- Two of these show the tens and the hundreds in a pipette's counter, each with ten digit positions. They are stacked at 6.0 mm pitch.
- Each turns freely on a plastic hub, 9.6 to 9.8 mm across.
- Pinions of eight teeth, module 0.75, pressure angle 20° and 7.4 mm across, run on an axle 10.4 mm from the ring's axis. Heights are from the ring's lower face.
- The pinion above drives the ring. Its teeth begin at 4.9 mm and continue upward past the ring. Each carry turns it by two teeth, which must move the ring by one digit.
- The pinion below takes the tens ring's carry to the hundreds. Its teeth reach up to 1.0 mm, but every second one reaches 3.1 mm. Once a turn the ring must move it by two teeth, and otherwise keep it from turning.
- Room: 8.3 mm radius.
- Only dial torque, about 34 N mm at most; dry.
- 40,000 a year, two per pipette.

Both places in the stack get the same acetal moulding, which saves a second mould. On the hundreds ring the carry teeth simply have nothing to drive.

The upper 1.5 mm is a gear of twenty teeth, module 0.75. A carry of two teeth is then 2 / 20 of a turn, or 36°, which is one digit of ten. The driving pinion overlaps it by 1.0 mm.

At the foot only two teeth are left, also 1.5 mm high. The rest of the rim is cut back there to 6.5 mm radius, because the pinion's tips come in to 10.4 − 3.7 = 6.7 mm. Between foot and gear the rim keeps its full 16 mm diameter. The pinion's long teeth lie against it and cannot turn until a notch, up to 3.6 mm high, comes round.

The ring is 5.9 mm high, 0.1 mm less than the pitch, so that neighbours do not rub hard. Its bore of 9.9 to 10.0 mm runs loosely on the hub. Ten shallow grooves part the digits.

CAD program (build123d, mm):

```python
"""Digit ring."""

import math
from build123d import *

DRUM_R = 8
DIGIT_PITCH = 6
DIGITS = 10
MODULE = 0.75
RING_TEETH = 20
BACKLASH = 0.2
RING_H = DIGIT_PITCH - 0.1
GEAR_H = 1.5
HUB_R = 4.7
NOTCH_H = 3.6


def outline(points, plane=Plane.XY):
    clockwise = sum((b[0] - a[0]) * (b[1] + a[1]) for a, b in zip(points, [*points[1:], points[0]])) > 0
    with BuildSketch(plane) as sketch:
        Polygon(*(points[::-1] if clockwise else points), align=None)
    return sketch.sketch


CUT = Mode.SUBTRACT
UP = (Align.CENTER, Align.CENTER, Align.MIN)


def tooth_gap(teeth, tip_r):
    """One gap of an involute wheel, centred on +x."""
    pitch_r = MODULE * teeth / 2
    base_r, root_r = pitch_r * math.cos(math.radians(20)), pitch_r - 1.15 * MODULE

    def flank(r):
        roll = math.acos(min(base_r / r, 1))
        a = (math.pi + BACKLASH / MODULE) / (2 * teeth) - 0.0149 + math.tan(roll) - roll
        return r * math.cos(a), r * math.sin(a)

    with BuildSketch() as gap:
        with BuildLine():
            Polyline((flank(root_r)[0], 0), flank(root_r), flank(base_r))
            ThreePointArc(flank(base_r), flank((base_r + tip_r) / 2), flank(tip_r + 0.03))
            Line(flank(tip_r + 0.03), (tip_r + 0.5, 0))
            mirror(about=Plane.XZ)
        make_face()
    return gap.sketch


def drum(height):
    """A digit drum with its ten ticks; at its foot, the two carry teeth and the notch between them."""
    step, gap = 360 / DIGITS, tooth_gap(RING_TEETH, DRUM_R)
    with BuildPart() as part:
        Cylinder(DRUM_R, height, align=UP)
        with PolarLocations(DRUM_R, DIGITS, start_angle=step / 2):
            Box(0.4, 0.4, height, rotation=(0, 0, 45), align=UP, mode=CUT)
        extrude(gap.rotate(Axis.Z, step / 2), NOTCH_H, mode=CUT)
        extrude([*gap.faces(), *gap.rotate(Axis.Z, step).faces()], GEAR_H, mode=CUT)
        revolve(outline([(6.5, 0), (9, 0), (9, GEAR_H), (6.5, GEAR_H)], Plane.XZ), Axis.Z, step - 360, mode=CUT)
    return part.part


with BuildPart() as ring:
    add(drum(RING_H))
    # The pinion drives these twenty teeth
    with BuildSketch(Plane.XY.offset(RING_H - GEAR_H)), PolarLocations(0, RING_TEETH):
        add(tooth_gap(RING_TEETH, DRUM_R))
    extrude(amount=GEAR_H, mode=CUT)
    Cone(HUB_R + 0.25, HUB_R + 0.31, RING_H, align=UP, mode=CUT)

result = ring.part
```
